A measuring exoskeleton's thumb turns on an upright steel post, and this piece, let into a nylon arm, holds the post's foot and ends the turning. Taking the post's axis and the seat's top face as datum, the foot is 4.48 mm thick with flats 3.6 mm apart, stands 2.4 mm below the face with its flats turned to the middle of the travel, and is drawn down by an M2.5 screw that comes through the arm; a hub on the post has a bar 11.2 mm long, whose flat rear side runs 4.9 mm behind the axis, from 0.4 to 2.5 mm above the face, and must stop at −15° and +45° from straight ahead. At either stop a knock on the thumb's tip brings 730 N·mm, sweat gets in, and the yearly need is 300.

The stop decides the material. It acts about 4 mm from the axis, so 730 N·mm becomes some 180 N on under 5 mm² of contact. That is close to what nylon bears and easy for 6061-T6. The seat is milled from above and anodised against sweat.

The stop is a wedge 2.3 mm high behind the post. Its two faces look 30° either side of a middle line that is turned by 15°, so the bar lands flat at both ends of the travel. Because the wedge is turned, the base reaches out further on one side, to 5.3 mm, to carry its rear corner.

The base is 3 mm thick. The pocket for the foot is 4.7 × 3.7 mm with 1.3 mm corners for the cutter, and leaves a 0.6 mm floor with a 2.7 mm hole for the screw. The screw's head sits in the nylon under that floor, so the nylon carries the whole clamping force, and some of that force is lost as it creeps.

CAD program (FreeCAD, mm):

```python
"""Thumb seat. It holds the foot of the thumb's post and stops the hub that turns on it. It is bonded into the nylon arm, and the post's screw goes through both. Origin on the post's axis, 12 mm below the seat's top face; X straight ahead, Z up."""

import math
import FreeCAD as App
import Part
from FreeCAD import Vector

GAP = 0.2  # between pieces that pass each other
CUP_PLAY = 0.1
POST_D = 4.5
POST_LOW = 9.6
POST_FLATS = 3.6
TONGUE_END = 3.25
POCKET_R = 1.3
POST_SCREW_HOLE = 2.7
BAR_X = (-4.9, -3.1)
WEDGE_HALF, WEDGE_END, WEDGE_TOP = 2.7, 7, 14.3  # the wedge behind that bar
LEDGE = 87
AXIS_Z = 75
LEDGE_UP = LEDGE - AXIS_Z
THUMB_SPREAD = (-15, 45)
YOKE_FRONT = -1.5
THUMB_SEAT = (-8.3, -5.3)
THUMB_SEAT_LOW = 9


def upright(wire, z0, z1):
    """Extrudes a plan from z0 to z1."""
    return Part.Face(wire).translated(Vector(0, 0, z0)).extrude(Vector(0, 0, z1 - z0))


def round_corners(block, corners, radius):
    """Fillets the upright edges of block at corners (x, y)."""
    z = (block.BoundBox.ZMin + block.BoundBox.ZMax) / 2
    points = [Vector(x, y, z) for x, y in corners]
    edges = [e for e in block.Edges if any(e.CenterOfMass.distanceToPoint(p) < 0.001 for p in points)]
    return block.makeFillet(radius, edges)


THUMB_MIDDLE = sum(THUMB_SPREAD) / 2


def wedge_plan(half_spread, half=WEDGE_HALF, end=-WEDGE_END - 2):
    """The hub's bar lands flat on one of its two faces at each end of the spread."""
    apex = BAR_X[0] / math.cos(math.radians(half_spread))
    shoulder = apex - half * math.tan(math.radians(half_spread))
    corners = [(apex, 0), (shoulder, half), (end, half), (end, -half), (shoulder, -half), (apex, 0)]
    return Part.makePolygon([Vector(x, y, 0) for x, y in corners])


def foot_pocket():
    length, width = POST_D + GAP, POST_FLATS + CUP_PLAY
    pocket = Part.makeBox(length, width, LEDGE_UP - POST_LOW, Vector(-length / 2, -width / 2, POST_LOW))
    corners = [(sx * length / 2, sy * width / 2) for sx in (-1, 1) for sy in (-1, 1)]
    return round_corners(pocket, corners, POCKET_R)


def thumb_seat_block(z0, z1):
    (x, y), half, front = THUMB_SEAT, TONGUE_END, YOKE_FRONT
    corners = [(0, half), (x, half), (x, y), (front, y), (front, -half), (0, -half)]
    sides = Part.makePolygon([Vector(cx, cy, 0) for cx, cy in corners])
    tongue = Part.Arc(Vector(0, -half, 0), Vector(half, 0, 0), Vector(0, half, 0)).toShape()
    block = upright(Part.Wire(sides.Edges + [tongue]), z0, z1)
    block = round_corners(block, [(x, half), (x, y), (front, y)], 0.5)
    return round_corners(block, [(front, -half)], POCKET_R)


# The wedge and the pocket for the post's flats are both turned to the middle of the spread.
turn = (Vector(0, 0, 0), Vector(0, 0, 1), THUMB_MIDDLE)

wedge = upright(wedge_plan(THUMB_SPREAD[1] - THUMB_MIDDLE), LEDGE_UP, WEDGE_TOP).rotated(*turn)
wedge = wedge.common(thumb_seat_block(LEDGE_UP, WEDGE_TOP))

seat = thumb_seat_block(THUMB_SEAT_LOW, LEDGE_UP).fuse(wedge).removeSplitter()
seat = seat.cut(foot_pocket().rotated(*turn))
seat = seat.cut(Part.makeCylinder(POST_SCREW_HOLE / 2, LEDGE_UP - THUMB_SEAT_LOW, Vector(0, 0, THUMB_SEAT_LOW)))

result = seat
Part.show(result)
```
